- An upright of the open frame that guards a machine bed; it holds the top frame over the bottom frame.
- Datum: the upper face of the bottom frame. The top frame's underside lies 465 mm above it.
- Both frames are 40 mm wide. They offer one M8 screw on the post's centre line at each end, which enters the post by 18 to 21 mm.
- At the frame's corners, small angle brackets also join post and top frame; their place is set at assembly.
- Worst load: a person sitting on the frame above one post, 1,000 N.
- Indoors, dry; touched by hands.
- Yearly need: 20.

With 1,000 N at most, strength decides nothing; quick joints do. I take 40 × 40 mm slot profile in 6063-T6, as wide as the frames, and saw it to 465 mm. Its section is about 915 mm², so the load presses it with 1.1 MPa.

The profile already has a 6.8 mm core bore, the tapping size for M8. Each end is tapped 26 mm deep, which takes the longest screw with 5 mm to spare and needs no cross holes. The slots on all four sides take nuts for the brackets wherever they land. The outer edges of the sawn ends are broken 0.3 mm for the hands that meet them.

The model, in build123d:

```python
"""Cage post."""

import math
from collections import namedtuple
from functools import cache
from build123d import *

ZP = (0, 0, 1)
ZN = (0, 0, -1)
BOTH = (-1, 1)
TAP_DRILL = {3: 2.5, 4: 3.3, 5: 4.2, 6: 5, 8: 6.8, 10: 8.5, 12: 10.2, 16: 14, 20: 17.5}
DRILL_POINT = 118
EDGE_BREAK = 0.3  # filed or ground by hand on cut pieces that are too large to tumble
BIG, SMALL, GRID, PROFILE_R = 80, 40, 20, 4
SLOT_W, SLOT_LIP, SLOT_DEPTH, SLOT_ROOM, SLOT_FLOOR = 8.2, 4.5, 12.25, 20, 8.5
CORE_THREAD = 26
CAGE_BOTTOM = 55
CAGE_TOP = 600
CAGE_POST_L = CAGE_TOP - CAGE_BOTTOM - 2 * SMALL
Bore = namedtuple("Bore", "at along d depth tap tap_depth end ream cone pitch", defaults=(0, 0, "open", False, 0, 0))


def corners(w, h):
    return [(a * w / 2, b * h / 2) for a in BOTH for b in BOTH]


def core_threads(size, length):
    cores = corners(2 * GRID, 2 * GRID) if size == BIG else [(0, 0)]
    return [Bore((x, y, z), way, TAP_DRILL[8], CORE_THREAD + 4, 8, CORE_THREAD) for x, y in cores for z, way in ((0, ZP), (length, ZN))]


def drill(bores):
    """Cuts a table of holes into the piece in hand."""
    cutters = []
    for b in bores:
        plane = Plane(b.at, z_dir=b.along)
        cutters.append(Solid.make_cylinder(b.d / 2, b.depth, plane))
        if b.tap:
            cutters.append(Solid.make_cylinder(b.tap / 2, b.tap_depth, plane))
        if b.cone:
            cutters.append(Solid.make_cone(b.cone / 2, 1, b.cone / 2 - 1, plane))
        if b.end == "point":
            cutters.append(Solid.make_cone(b.d / 2, 0, b.d / 2 / math.tan(math.radians(DRILL_POINT / 2)), plane.offset(b.depth)))
    add(cutters, mode=Mode.SUBTRACT)


@cache
def slot_section(size):
    top = size / 2
    flank = [(SLOT_W / 2, top + 1), (SLOT_W / 2, top - SLOT_LIP), (SLOT_ROOM / 2, top - SLOT_LIP), (SLOT_ROOM / 2, top - SLOT_LIP - 2), (SLOT_FLOOR / 2, top - SLOT_DEPTH)]
    slot = [(-x, y) for x, y in flank] + flank[::-1]
    with BuildSketch() as section:
        RectangleRounded(size, size, PROFILE_R)
        for shift in (-GRID, GRID) if size == BIG else (0,):
            with PolarLocations(0, 4):
                Polygon(*[(x + shift, y) for x, y in slot], align=None, mode=Mode.SUBTRACT)
        with Locations(*(corners(2 * GRID, 2 * GRID) if size == BIG else [(0, 0)])):
            Circle(TAP_DRILL[8] / 2, mode=Mode.SUBTRACT)
        if size == BIG:
            with PolarLocations(0, 4):
                Polygon((12, 0), (12, 25), (6, 31), (6, 36), (-6, 36), (-6, 31), (-12, 25), (-12, 0), align=None, mode=Mode.SUBTRACT)
    return section.sketch


CAGE_POST_BORES = core_threads(SMALL, CAGE_POST_L)
size = SMALL
length = CAGE_POST_L
bores = CAGE_POST_BORES

with BuildPart() as bar:
    extrude(slot_section(size), length)
    ends = bar.faces().filter_by(Plane.XY).edges()
    chamfer(ends.filter_by(lambda edge: max(abs(edge.center().X), abs(edge.center().Y)) > (size - PROFILE_R) / 2), EDGE_BREAK)  # all but those in the slots and the core bore's rim
    if bores:
        drill(bores)

result = bar.part
```
